- Body of a limit switch: it carries rod head, contact block and cover on a machine bracket.
- Datum (x, y, z), mm: centre of the mounting holes, on the bracket plane; y toward the rod.
- Bracket holes (±10.5, ±28): M5 from behind, or M4 from the front at y 28.
- Rod head: face y 32, axis z 10.2, bore 10.4, O-ring 10x1; M2 screws at x/z -6/17 and 6/3.4.
- Plunger, 3 thick, on that axis, stopped at y 33.3; 6.4 return spring seated at y 26.5.
- Block: 22 wide, y -7.5 to 20.8, underside z 3; 8x6.7 hollow round y 14.85, located within 0.05; M2 at (0, -11.7, 6.8).
- Cover: rim z 6.5, climbing 50° from y 12.5 to z 21, the knee rounded to R15; 1.2 gasket squeezed to 0.95; M3 screws at (±10.6, -19.7), (0, 27.5, 22.3).
- Earth screw M3.
- Rod push 0.88 N at y 129.
- IP65, cutting oil; 200,000 yearly.

Eleven threads, a plunger bore and an earth connection all ask for metal. I choose hot-chamber zinc die casting, drilled and tapped, then painted with threads, fits and earth boss masked.

- **Mounting:** the underside is relieved by 0.7 mm, so only four corner pads touch the bracket. The feet are 7.5 mm thick, all of it M5 thread. At the head pair M5 runs 7 mm up from behind, and a 4.3 mm hole above it clears M4.
- **Head end:** a 10.3 mm spigot centres the head. It stands 1.3 mm proud, so its end stops the plunger and takes knocks on the rod. Pockets thin the metal round the bores.
- **Gasket:** lands 0.95 mm high surround the two foot-end cover screws. They and the third screw's boss fix the squeeze at 0.25/1.2 = 21 %.
- **Block:** a key of 7.9 x 6.6 mm leaves 0.05 mm a side in the hollow, so an exchanged block returns to its place.
- **Earth boss:** up to the rim, z 6.5, the tray's corner is solid round it, from both walls to 0.4 mm beyond its free flanks. Standing free, the 5.2 mm boss would leave only 0.19 mm to the end wall and 0.29 mm to the side wall at its foot. The die would need a steel fin that thin and 3.5 mm high, which soon breaks. Filling only the corner between boss and walls would leave steel edges as thin on the boss's other flanks.

The part in CadQuery (millimetres):

```python
"""Base."""

from math import radians, tan
import cadquery as cq

SIDES = (-1, 1)
UP, DOWN, FORWARD, BACK = (0, 0, 1), (0, 0, -1), (0, 1, 0), (0, -1, 0)
DRAFT, SLIM_DRAFT, EDGE_R, PLAY = 1, 0.6, 0.4, 0.1
FAR = 60  # beyond every piece of the body
AXIS_Z = 10.2  # rod, plunger and pin above the mounting face
BASE_W, BASE_L, BASE_H, BASE_R = 28, 64, 21, 1
MOUNT_X, MOUNT_Y = 10.5, 28  # small limit switch pattern: M4 from the front at the head, M5 from behind at all four
MOUNT_CORE, MOUNT_CLEAR, MOUNT_THREAD, MOUNT_MOUTH = 4, 4.3, 5, 4.8
MOUNT_TAP = 7  # head pair, from behind
RELIEF, PAD_W, PAD_L = 0.7, 6.5, 8.5
FOOT_H, FOOT_Y = 7.5, -24.3
FOOT_POCKET_X, FOOT_POCKET_Y, FOOT_R = 6.7, (-30.5, -24.8), 1.5
RIM_Z, RIM_KNEE, RIM_ANGLE, RIM_R = 6.5, 12.5, 50, 15
FLOOR_Z, TRAY_X, TRAY_Y, TRAY_R = 3, 11.6, (-16.5, 21.4), 1.5
BOSS_D = 5.2
TAB_SCREW_Y, TAB_BOSS_Z = 27.5, 22.3
COVER_SCREW_X, COVER_SCREW_Y = 10.6, -19.7
LAND_D = 4.4  # lands inside the gasket's holes; the cover is screwed down on them
EARTH_AT, EARTH_Z = (-8.4, -13.4), 8.2
BLOCK_SCREW_Y, LUG_Z = -11.7, 6.8
HEAD_Y = BASE_L / 2
SPIGOT_D, SPIGOT_H = 10.3, 1.3  # centres the head and stops the plunger
SPRING_BORE, SPRING_BORE_L = 7.6, 5.5
GUIDE_Y = HEAD_Y - SPRING_BORE_L
GUIDE_D, GUIDE_CORE, GUIDE_CORE_L = 3.2, 2.6, 4.4
CORING_AT, CORING_D, CORING_L = (5.6, 6.8), 3.4, 8  # pocket under the head's flange, outside its seal
HEAD_CORE, HEAD_CORE_L = 1.5, 6  # cast leads for the head's screws
KEY_H, KEY_PLAY = 1.6, 0.05  # a key on the floor fits the block's rear hollow and fixes the trip point
UNDER_X, UNDER_Y, UNDER_Z = 3.6, (23, 30), 5.2  # pocket under the head end
TAB_TAP, EARTH_TAP, BLOCK_TAP, HEAD_TAP = 5.6, 5.4, 4.4, 6.2  # thread depths
GASKET_SQUEEZED = 0.95
COVER_Z = RIM_Z + GASKET_SQUEEZED
HEAD_SCREWS = [(side * 6, -side * 6.8) for side in SIDES]  # across and up from the axis
STRIP_T = 0.8
STRIP_R = 0.7
NC_FACE = 3.4
CASE_Y = (-7.5, 19.5)
NOSE_Y = 20.8
CHAMBER_Y = (NC_FACE - STRIP_T - STRIP_R, 10.2)
HOLLOW_X = 4
CASE_WALL = 1.3
HOLLOWS = [(CASE_Y[0] + CASE_WALL, CHAMBER_Y[0] - CASE_WALL), (CHAMBER_Y[1] + CASE_WALL, CASE_Y[1] - CASE_WALL)]


def block(x, y, z, r=0, draft=SLIM_DRAFT):
    """A block between two x and two y at the first z; it narrows toward the second."""
    plan = cq.Sketch().rect(abs(x[1] - x[0]), abs(y[1] - y[0]))
    if r:
        plan = plan.vertices().fillet(r)
    body = cq.Workplane("XY").placeSketch(plan).extrude(abs(z[1] - z[0]), taper=draft)
    if z[1] < z[0]:
        body = body.rotate((0, 0, 0), (1, 0, 0), 180)
    return body.translate((sum(x) / 2, sum(y) / 2, z[0]))


def post(d, at, way, length, draft=DRAFT):
    """A round post or core that is d across where it starts."""
    if draft:
        return cq.Solid.makeCone(d / 2, d / 2 - length * tan(radians(draft)), length, cq.Vector(*at), cq.Vector(*way))
    return cq.Solid.makeCylinder(d / 2, length, cq.Vector(*at), cq.Vector(*way))


def about(half, middle=0):
    return middle - half, middle + half


def edges_at(part, z):
    return part.edges().filter(lambda e: abs(e.Center().z - z) < 0.01)


def under_rim():
    """All that lies under the sealing rim."""
    slope_end = RIM_KNEE + (BASE_H - RIM_Z) / tan(radians(RIM_ANGLE))
    return (
        cq.Workplane("YZ", origin=(-FAR, 0, 0))
        .polyline([(-FAR, -FAR), (FAR, -FAR), (FAR, BASE_H), (slope_end, BASE_H), (RIM_KNEE, RIM_Z), (-FAR, RIM_Z)])
        .close()
        .extrude(2 * FAR)
        .edges(cq.selectors.NearestToPointSelector((0, RIM_KNEE, RIM_Z)))
        .fillet(RIM_R)
    )


BASE_THREADS = [
    *[((side * MOUNT_X, -MOUNT_Y, FOOT_H), DOWN, MOUNT_THREAD, 0) for side in SIDES],
    *[((side * MOUNT_X, MOUNT_Y, 0), UP, MOUNT_THREAD, MOUNT_TAP) for side in SIDES],
    *[((side * COVER_SCREW_X, COVER_SCREW_Y, COVER_Z), DOWN, 3, 0) for side in SIDES],
    ((0, TAB_SCREW_Y, TAB_BOSS_Z), DOWN, 3, TAB_TAP),
    ((*EARTH_AT, EARTH_Z), DOWN, 3, EARTH_TAP),
    ((0, BLOCK_SCREW_Y, LUG_Z), DOWN, 2, BLOCK_TAP),
    *[((x, HEAD_Y, AXIS_Z + z), BACK, 2, HEAD_TAP) for x, z in HEAD_SCREWS],
]
PITCH = {2: 0.4, 3: 0.5, 5: 0.8}
RUN_OUT = 1.6  # pitches of drilled hole under a thread


def base_casting():
    base = block(about(BASE_W / 2), (-HEAD_Y, FAR), (0, BASE_H), BASE_R)
    base = base.cut(block(about(FAR), (HEAD_Y, 2 * FAR), (0, FAR), draft=0))
    base = base.faces(">Y").edges("<X or >X").fillet(BASE_R)
    envelope = under_rim()
    for side in SIDES:
        envelope = envelope.union(block((side * FOOT_POCKET_X, side * FAR), (-FAR, FOOT_Y), (RIM_Z, FOOT_H), FOOT_R))
    envelope = envelope.union(block(about(FAR), (-FAR, FOOT_POCKET_Y[0]), (RIM_Z, FOOT_H)))
    base = base.intersect(envelope)
    base = base.cut(block(about(FOOT_POCKET_X - PLAY), FOOT_POCKET_Y, (FOOT_H, FLOOR_Z), BASE_R, 2 * DRAFT))
    base = base.cut(block(about(TRAY_X), TRAY_Y, (BASE_H, FLOOR_Z), TRAY_R, DRAFT))
    base = edges_at(base, FLOOR_Z).fillet(EDGE_R)
    # relief between the four pads
    base = base.cut(block(about(BASE_W / 2 - PAD_W), about(FAR), (0, RELIEF), draft=30))
    base = base.cut(block(about(FAR), about(HEAD_Y - PAD_L), (0, RELIEF), draft=30))
    base = base.cut(block(about(UNDER_X), UNDER_Y, (RELIEF, UNDER_Z), BASE_R, 3 * DRAFT))
    base = edges_at(base, UNDER_Z).fillet(EDGE_R)
    # the tray's corner is solid round the earth boss: die steel between boss and walls would be too thin
    corner = [(wall - BASE_R, at + BOSS_D / 2 + EDGE_R) for wall, at in zip((-TRAY_X, TRAY_Y[0]), EARTH_AT)]
    base = base.union(block(*corner, (FLOOR_Z - EDGE_R, RIM_Z), BASE_R, 2 * DRAFT))
    for x, y, z0, z1 in ((0, TAB_SCREW_Y, BASE_H, TAB_BOSS_Z), (*EARTH_AT, FLOOR_Z, EARTH_Z), (0, BLOCK_SCREW_Y, FLOOR_Z, LUG_Z)):
        base = base.union(post(BOSS_D, (x, y, z0), UP, z1 - z0, 2 * DRAFT))
    for side in SIDES:
        base = base.union(post(LAND_D, (side * COVER_SCREW_X, COVER_SCREW_Y, RIM_Z), UP, GASKET_SQUEEZED, 2 * DRAFT))
        base = base.cut(post(MOUNT_CORE, (side * MOUNT_X, -MOUNT_Y, FOOT_H), DOWN, FOOT_H, 2 * DRAFT))
        base = base.cut(post(MOUNT_CORE, (side * MOUNT_X, MOUNT_Y, BASE_H), DOWN, BASE_H, 1.3 * DRAFT))
    base = base.union(
        block(about(HOLLOW_X - KEY_PLAY), (HOLLOWS[1][0] + KEY_PLAY, HOLLOWS[1][1] - KEY_PLAY), (FLOOR_Z, FLOOR_Z + KEY_H), BASE_R, 3 * DRAFT)
    )
    # the head's pad: spigot, spring bore, pocket and screw leads
    base = base.union(post(SPIGOT_D, (0, HEAD_Y, AXIS_Z), FORWARD, SPIGOT_H, 2 * DRAFT))
    base = base.cut(post(SPRING_BORE, (0, HEAD_Y + SPIGOT_H, AXIS_Z), BACK, SPIGOT_H + SPRING_BORE_L, 2 * DRAFT))
    base = base.cut(post(GUIDE_CORE, (0, GUIDE_Y, AXIS_Z), BACK, GUIDE_CORE_L, 2 * DRAFT))
    base = base.cut(post(CORING_D, (CORING_AT[0], HEAD_Y, AXIS_Z + CORING_AT[1]), BACK, CORING_L, 2 * DRAFT))
    for x, z in HEAD_SCREWS:
        base = base.cut(post(HEAD_CORE, (x, HEAD_Y, AXIS_Z + z), BACK, HEAD_CORE_L, 1.5 * DRAFT))
    return base


base = base_casting()
for at, way, d, depth in BASE_THREADS:
    base = base.cut(post(d, at, way, depth or at[2], 0))
    if depth:
        base = base.cut(post(d - PITCH[d], at, way, depth + RUN_OUT * PITCH[d], 0))
base = (
    base.copyWorkplane(cq.Workplane("XY", origin=(0, 0, BASE_H)))
    .pushPoints([(side * MOUNT_X, MOUNT_Y) for side in SIDES])
    .cskHole(MOUNT_CLEAR, MOUNT_MOUTH, 90)
)
base = base.cut(post(GUIDE_D, (0, HEAD_Y, AXIS_Z), BACK, HEAD_Y - NOSE_Y, 0))

result = base
```
